The underside of a small outdoor robot, 50 mm above grass and gravel, has to be closed between two side walls whose outer faces are 180 mm apart; 1,000 are needed a year, and the shop's deburring tumbler is too short for this panel. From the middle of the opening, with x towards the robot's rear and y to its right, the panel meets M3 threads in the walls' flanges at x ±46 and ±138, y ±82.5, six M3 pillars under a circuit board at x 0 and ±75, y 12 and 72, and four M3 posts under a 0.3 kg battery at x -73 and 43, y -58 and -22. At each end a 1.5 mm cover rises at 40 degrees from a corner line at x ±147.7, its square-cut edge stopping 0.85 mm short of that line, and nothing may hang more than 1 mm below the panel.

A flat panel is enough, because the walls' flanges stiffen its long edges. I cut it by laser from 1.5 mm DC01 and powder coat it against the damp.

It has no openings except its eighteen screw holes, so few splashes from below get in. These are 3.4 mm, countersunk to 5 mm from underneath. The heads of M3 x 6 screws then stand 0.65 mm proud, inside the 1 mm allowed, and 0.7 mm of straight hole is left under each cone.

The panel is 293.7 mm long, so each end stops 0.85 mm short of its corner line, as the cover does. Of that, 0.55 mm keeps the inner edges of two square-cut sheets from meeting at 40 degrees, and 0.3 mm is half the seam.

As it cannot be tumbled, a mill takes 0.3 mm off the outline on both faces. The corners are rounded to 1 mm.

The model, in build123d:

```python
"""Floor."""

from math import radians, tan
from build123d import *

HULL_L, HULL_W, HULL_H = 355, 180, 108
CLEARANCE = 50
UPPER_SLOPE, UPPER_DROP = 40, 49
LOWER_SLOPE, LOWER_RISE = 40, 25
SHEET = 1.5
SEAM = 0.6
CORNER_R = 1  # of the lid, floor and covers
EDGE_BREAK = 0.3  # on the floor and walls, which are too long to be tumbled like the other panels
FLOOR_TOP = CLEARANCE + SHEET
BUTT = SHEET * tan(radians(LOWER_SLOPE / 2)) + SEAM / 2  # floor and covers stop this short of the lower corner
M3_CLEAR = 3.4
COUNTERSINK = 5
SCREW_Y = 82.5
FLOOR_SCREW_X = (-138, -46, 46, 138)
PACK_AT = (-15, -40)
TRAY_POST_PITCH = (116, 36)
STANDOFF_L = 30
POST_X = 75
POST_Y = 30
BOARD_POSTS = [(x, y) for x in (-POST_X, 0, POST_X) for y in (-POST_Y, POST_Y)]
BOARD_AT = Vector(0, 42, FLOOR_TOP + STANDOFF_L)


def hull_outline(inset=0):
    """The hull's eight corners in side view, about its middle, anticlockwise from the lower rear one."""
    end, top = HULL_L / 2 - inset, HULL_H / 2 - inset
    low, high = inset * tan(radians(LOWER_SLOPE / 2)), inset * tan(radians(UPPER_SLOPE / 2))
    rear = [
        (HULL_L / 2 - LOWER_RISE / tan(radians(LOWER_SLOPE)) - low, -top),
        (end, LOWER_RISE - HULL_H / 2 + inset * tan(radians(45 - LOWER_SLOPE / 2))),
        (end, HULL_H / 2 - UPPER_DROP - inset * tan(radians(45 - UPPER_SLOPE / 2))),
        (HULL_L / 2 - UPPER_DROP / tan(radians(UPPER_SLOPE)) - high, top),
    ]
    return [Vector(x, z) for x, z in rear + [(-x, z) for x, z in reversed(rear)]]


FLOOR_L = 2 * (hull_outline()[0].X - BUTT)
POSTS = [(BOARD_AT.X + x, BOARD_AT.Y + y) for x, y in BOARD_POSTS]
TRAY_POSTS = [(i * TRAY_POST_PITCH[0] / 2, k * TRAY_POST_PITCH[1] / 2) for i in (-1, 1) for k in (-1, 1)]
TRAY_FEET = [(PACK_AT[0] + x, PACK_AT[1] + y) for x, y in TRAY_POSTS]
FLOOR_SCREWS = [(x, y) for x in FLOOR_SCREW_X for y in (-SCREW_Y, SCREW_Y)] + POSTS + TRAY_FEET

with BuildPart() as floor:
    with BuildSketch():
        RectangleRounded(FLOOR_L, HULL_W, CORNER_R)
    extrude(amount=SHEET)
    chamfer(floor.faces().filter_by(Axis.Z).edges(), EDGE_BREAK)
    with Locations(*[Plane(at, z_dir=(0, 0, -1)) for at in FLOOR_SCREWS]):
        CounterSinkHole(M3_CLEAR / 2, COUNTERSINK / 2, SHEET, 90)

result = floor.part
```
